When a robot's column is latched to its steel foot, a tongue on the column wedges itself under this part, which must hold it down and stop it sliding. The tongue is 60 mm wide; its 30° bevel, measured to the foot, starts 45 mm from the column's axis at 2.5 mm above the foot and rises toward the axis to 4 mm. The column's side stands 40 mm from that axis. The foot offers M6 threads at 50.7 and 66.7 mm from the axis, 22 mm to each side of the centre line, and two 8 mm dowels at 58.7, 13 mm to each side, standing 4.5 mm proud. The tongue pushes outward with about 5 kN and lifts with up to 6 kN. Unlatched, the column must tip by 5° before it's drawn out. Yearly need: 4,000.

The tongue needs a matching bevel over it and solid metal behind it. A plate of 36 × 68 × 8 mm in S235, laser-cut, gives both; only the rebate and bevel are milled.

The bevel rises at 30° from the underside to a roof 4.35 mm above the foot. The roof's edge stops the column at the end of its tilt. The front stays 0.7 mm off the column.

Two blind holes of 7.98 mm, 5.5 deep, reamed together with the foot's so that they line up, take the dowels, which carry the thrust: 2.5 kN each over 50 mm² is 50 MPa. Four 6.6 mm holes let the M6 screws carry only the lift. It pries the plate up about its back edge, so each front screw takes 6,000 × 33 / (2 × (26 + 10² / 26)) = 3.3 kN. Through the front holes the plate is 8 mm thick and 54.8 wide. With the lift 7 mm in front, it bends to 6,000 × 7 / (54.8 × 8² / 6) = 72 MPa.

The part in FreeCAD (millimetres):

```python
"""Toe plate. The origin is the middle of its underside, 58.7 from the column's axis, which lies toward +x."""

import math
import FreeCAD as App
import Part
from FreeCAD import Vector

COLUMN = 80
BEVEL = 30  # of the tongue to the foot
TONGUE_L = 5
TONGUE_TIP = 2.5
TONGUE_X = -COLUMN / 2 - TONGUE_L
SHOE_PIN, SHOE_PIN_PROUD = (8, 14), 4.5  # the dowels' diameter and length, and how far they stand out of the foot
TOE_PIN_Y = 13
SHOE_PIN_HOLE = SHOE_PIN[0] - 0.02
TOE_L, TOE_W, TOE_T, TOE_HOLES = 36, 68, 8, (16, 44)
TOE_GAP, TOE_ROOF = 0.7, 4.35  # from the column; height of the rebate in front of the bevel, whose edge ends the column's tilt
TOE_X = -(COLUMN + TOE_L) / 2 - TOE_GAP
THREAD = {2.5: (0.45, 2.05, 2.7), 3: (0.5, 2.5, 3.4), 4: (0.7, 3.3, 4.5), 5: (0.8, 4.2, 5.5), 6: (1, 5, 6.6), 8: (1.25, 6.8, 9), 10: (1.5, 8.5, 11)}


def tan(degrees):
    return math.tan(math.radians(degrees))


def grid(dx, dy):
    return [(sx * dx / 2, sy * dy / 2) for sx, sy in ((1, 1), (-1, 1), (-1, -1), (1, -1))]


def pin_pair(x, y):
    return [(x, y), (x, -y)]


def tongue_bevel_x(z):
    """Where the bevel between tongue and toe plate stands so high over the foot."""
    return TONGUE_X + (z - TONGUE_TIP) / tan(BEVEL)


def toe_blank():
    blank = Part.makeBox(TOE_L, TOE_W, TOE_T, Vector(-TOE_L / 2, -TOE_W / 2, 0))
    corners = [e for e in blank.Edges if abs(e.CenterOfMass.z - TOE_T / 2) < 1e-6]
    blank = blank.makeFillet(2, corners)
    holes = [Part.makeCylinder(THREAD[6][2] / 2, TOE_T + 2, Vector(x, y, -1)) for x, y in grid(*TOE_HOLES)]
    return blank.cut(holes)


back, crest, front = tongue_bevel_x(0) - TOE_X, tongue_bevel_x(TOE_ROOF) - TOE_X, TOE_L / 2 + 1
points = [(back, 0), (front, 0), (front, TOE_ROOF), (crest, TOE_ROOF), (back, 0)]
profile = Part.makePolygon([Vector(x, -TOE_W / 2 - 1, z) for x, z in points])
rebate = Part.Face(profile).extrude(Vector(0, TOE_W + 2, 0))
pins = [Part.makeCylinder(SHOE_PIN_HOLE / 2, SHOE_PIN_PROUD + 1, Vector(x, y, 0)) for x, y in pin_pair(0, TOE_PIN_Y)]

plate = toe_blank().cut(rebate).cut(pins)

result = plate.removeSplitter()
Part.show(result)
```
